The side gate of a lifted cab has a lowest bar well above the floor. A plate under it has to keep feet and dropped goods from slipping out. Origin: the gate's pivot, on the bar's centreline; y along the shut bar, z up, in mm.

- The bar is a 30 × 30 steel tube from y = −15 to 640. The plate is welded to its underside.
- The floor mat's surface is at z = −117.
- The gate swings up by 80° about the pivot. A fixed catch for the bar begins at y = 636 and reaches down to z = −52.
- A switch target, a 3 thick plate, is welded to the rear edge; its face toward the kick plate is at y = 52.
- The gate is lifted by hand. Loads are kicks only.
- 800 a year, indoors.

The plate fills the space between bar and mat and should add little weight to a gate that is raised by hand. A flat sheet of S235, 2 mm thick and 557 × 92 mm, weighs 0.8 kg. It is laser-cut, welded along its upper edge to the bar and powder-coated with it.

Its lower edge is at z = −107, 10 mm above the mat: too little for a shoe, enough for the mat's unevenness.

The front end follows from the swing. The lower front corner moves on an arc about the pivot and comes farther forward as the gate rises. With the edge at y = 609 that arc has a radius of 618 mm, 18 mm short of the catch. The rear edge lies at y = 52, against the switch target.

The corners have a 3 mm radius. The sheet is too long for the tumbler, so its edges are broken by hand.

CAD program (build123d, mm):

```python
"""Kick plate."""

from functools import cache, wraps
from build123d import *

PLATFORM_Z, SHEET_T = 200, 4
MAT_T = 4
STAND_Z = PLATFORM_Z + SHEET_T + MAT_T
GATE_LEVELS = (325, 625, 925)  # foot, knee and hand bar; the top one ends only 732 above the mat, so the picker also wears a lanyard
GATE_Y = 896
GATE_BAR = 30
GATE_SWITCH_AT = (925, 255)
GUARD_Y = 1525
S235 = "mild steel S235"
GREY = "#b4bcc9 paint"
EDGE_BREAK, FINGER_HOLE = 0.2, 23  # a finger gets into larger holes, so their edges are broken too
PLANES = {"X": Plane.YZ, "Y": Plane.XZ, "Z": Plane.XY}  # sketches are in (y, z), (x, z) and (x, y)
WAYS = {"X": Vector(1, 0, 0), "Y": Vector(0, 1, 0), "Z": Vector(0, 0, 1)}


def both(size, centre=0):
    return (centre - size, centre + size)


def outline(corners):
    """A sketch through corners (u, v) or (u, v, radius)."""
    with BuildSketch(mode=Mode.PRIVATE) as sketch:
        with BuildLine():
            Polyline(*[c[:2] for c in corners], close=True)
        make_face()
        for u, v, radius in [c for c in corners if len(c) > 2 and c[2]]:
            fillet(sketch.vertices().sort_by_distance((u, v, 0))[0], radius)
    return sketch.sketch


def oblong(us, vs, radius=0):
    return outline([(us[0], vs[0], radius), (us[1], vs[0], radius), (us[1], vs[1], radius), (us[0], vs[1], radius)])


def at_level(sketch, axis, level):
    return Pos(WAYS[axis] * level) * (PLANES[axis] * sketch)


def pad(sketch, axis, span, mode=Mode.ADD):
    """Extrudes a sketch along an axis, between two levels."""
    extrude(at_level(sketch, axis, min(span)), abs(span[1] - span[0]), dir=WAYS[axis], mode=mode)


PIECES = {}


def listed(make, name, facts):
    piece = cache(make)
    piece.title = name or make.__name__[5:].replace("_", " ").capitalize()
    PIECES[piece.title] = facts
    return piece


def made(material, finish, name=None, **facts):
    return lambda make: listed(make, name, {"folder": make.__name__[5:], "material": material, "finish": finish, **facts})


def brushed(make):
    """A plate that is too large for the tumbler: the edges along its cuts are broken by hand."""

    @wraps(make)
    def piece():
        blank, normals = make(), {}
        flats = blank.faces().filter_by(GeomType.PLANE).sort_by(SortBy.AREA)
        thickness = min(-depth for face in flats.filter_by(Plane(flats[-1])) if (depth := Plane(flats[-1]).to_local_coords(face.center()).Z) < -0.1)
        with BuildPart() as part:
            add(blank)
            for face in part.faces():
                for edge in face.edges().filter_by(lambda e: 2 * e.radius > FINGER_HOLE if e.is_closed else abs(e.length - thickness) > 0.001):
                    normals.setdefault(edge, []).append(face.normal_at(edge @ 0.5))
            chamfer([edge for edge, sides in normals.items() if sides[0].dot(sides[-1]) < 0.5], EDGE_BREAK)
        return part.part

    piece.blank = make
    return piece


FLAG_T = 3


@made(S235, GREY)
@brushed
def make_kick_plate():
    with BuildPart() as part:
        pad(oblong((GATE_SWITCH_AT[0] + 20 + FLAG_T - GATE_Y, GUARD_Y - 20 - GATE_Y), (STAND_Z + 10 - GATE_LEVELS[0], -GATE_BAR / 2), 3), "X", both(1))
    return part.part


result = make_kick_plate()
```
